This vertical screw raises and lowers the carriage of a gear hobbing machine. It hangs from a bearing unit at its top. Take the lower bearing's underside as zero, up positive.

Two taper roller bearings 30208 (40 mm bore) and a loose spacer fill 0 to 80, and must be clamped from above. A lip seal for a 62 mm diameter runs at −19 to −11. A gear with 40 mm bore and 12 × 8 key sits at 80 to 124; a KM7 lock nut, M35 × 1.5, with its MB7 tab washer goes on top.

The bronze nut is Tr 44 × 7, 118 mm long. Over the full travel it covers −55 to −693.

The drive can push or pull with 36 kN, 70 kN at its peak, at up to 54 rpm. The screw is oiled, and chips are about. We build 30 a year.

Thrust governs. The thinnest section is the 30 mm neck between thread and collar, where 70 kN gives 99 MPa. Torque adds roughly 49 MPa; 42CrMo4 carries both. Pushing down with the nut at its lowest, the 36 mm thread core over 693 mm would buckle at about 356 kN, five times the peak.

The thread runs from −40 to −830, past the nut at both ends of travel. The neck lets the threading tool run out.

A 62 mm collar from −20 to 0 does two jobs: its upper face takes the thrust when the screw pushes the carriage down, and the seal runs on its rim. Above it a 40 mm seat carries both bearings, the spacer and the gear. One lock nut on the M35 thread clamps the whole stack against the collar. When the screw lifts the carriage, this nut takes the whole pull. A KM7 is rated for about 50 kN: enough for the steady 36 kN, but 20 kN short of the peak. The bearing unit's designer is therefore asked to replace it with a nut of the same steel 16 mm high instead of 8, slotted alike for the washer and good for about 100 kN. The M35 thread and the washer's slot run on to 145 to take it. A slot 6 mm wide across that thread takes the washer's tab.

The screw is turned and threaded on a heavy lathe, the key seat is milled, and the bearing seat and the collar's rim are ground, the rim by plunging, so that no spiral marks lead grease past the seal.

The model, in FreeCAD:

```python
"""Feed screw."""

import FreeCAD as App
import Part
from FreeCAD import Vector

ARBOR_D = 31.75
FEED_WHEEL = (4, 32, 28, 128)
SHAFT_D = 40
WHEEL_SEAT = (60.08, FEED_WHEEL[2] / 2)  # a seat on other parts, not on this screw
SCREW_D = 44
KEYS = {28: (8, 7, 4, 3.3), 30: (8, 7, 4, 3.3), 38: (10, 8, 5, 3.3), 40: (12, 8, 5, 3.3), 60: (18, 11, 7, 4.4), 70: (20, 12, 7.5, 4.9),
        ARBOR_D: (6.35, 6.35, 3.5, 3.1), WHEEL_SEAT[0]: (10, 8, 5, 3.3)}  # DIN 6885: wide, high, deep in shaft and in hub
TAB_WASHERS = {35: (44, 52, 1.25, 6, 15), 70: (85, 92, 1.5, 8, 31.5)}  # DIN 5406 MB 7 and MB 14: ring, nut, thick, inner tab wide, floor of its slot from the axis
CARTRIDGE = (100, 80, 140, 40, 55, 120)  # body, long, flange, from, to, bolt circle
CARTRIDGE_SEAL = (62, 80, 8)
SLIP = 0.02
HUB_SEAT = SHAFT_D - SLIP


def span(half, middle=0):
    return middle - half, middle + half


def block(xs, ys, zs):
    """A box between limits."""
    return Part.makeBox(xs[1] - xs[0], ys[1] - ys[0], zs[1] - zs[0], Vector(xs[0], ys[0], zs[0]))


def turned(profile):
    """A profile (radius, z), revolved about the z axis."""
    points = [Vector(r, 0, z) for r, z in profile]
    face = Part.Face(Part.makePolygon(points + points[:1]))
    return face.revolve(Vector(0, 0, 0), Vector(0, 0, 1), 360)


def stepped(start, steps, edge=1, lead=0):
    """Diameters (d, up to z) from start on, with a chamfer at both ends and a lead-in at each shoulder."""
    points = []
    for k, (d, end) in enumerate(steps):
        begin = steps[k - 1][1] if k else start
        first = edge if k == 0 else lead * (steps[k - 1][0] < d)
        last = edge if k == len(steps) - 1 else lead * (steps[k + 1][0] < d)
        points += [(d / 2 - first, begin), (d / 2, begin + first), (d / 2, end - last), (d / 2 - last, end)]
    return turned(list(dict.fromkeys([(0, start), *points, (0, steps[-1][1])])))


def key_seat(d, z, long):
    wide, high, deep, _ = KEYS[d]
    x, r = d / 2 - deep, wide / 2
    low, top = span(long / 2 - r, z)
    seat = Part.Wire([
        Part.LineSegment(Vector(x, r, low), Vector(x, r, top)).toShape(),
        Part.Arc(Vector(x, r, top), Vector(x, 0, top + r), Vector(x, -r, top)).toShape(),
        Part.LineSegment(Vector(x, -r, top), Vector(x, -r, low)).toShape(),
        Part.Arc(Vector(x, -r, low), Vector(x, 0, low - r), Vector(x, r, low)).toShape(),
    ])
    return Part.Face(seat).extrude(Vector(high, 0, 0))


def tab_slot(d, ends):
    """For a tab washer, across the thread of a lock nut."""
    wide, floor = TAB_WASHERS[d][3:]
    return block((floor, d), span(wide / 2), ends)


SCREW_GEAR_L = 44
FEED_THREAD = 790
THREAD_START = -40
LOCK_THREAD = (35, 1.5)  # long enough for a nut 16 high, which holds the peak pull
thread = FEED_THREAD
hub = SCREW_GEAR_L

end = CARTRIDGE[1] + hub
screw = stepped(THREAD_START - thread, [(SCREW_D, THREAD_START), (30, -20), (CARTRIDGE_SEAL[0], 0), (SHAFT_D, CARTRIDGE[1]), (HUB_SEAT, end - 1), (LOCK_THREAD[0] - 2.3, end + 1), (LOCK_THREAD[0], end + 21)], lead=0.5)
screw = screw.cut(key_seat(SHAFT_D, end - 21, 36))
screw = screw.cut(tab_slot(LOCK_THREAD[0], (end - 10, end + 25)))

result = screw.removeSplitter()
Part.show(result)
```
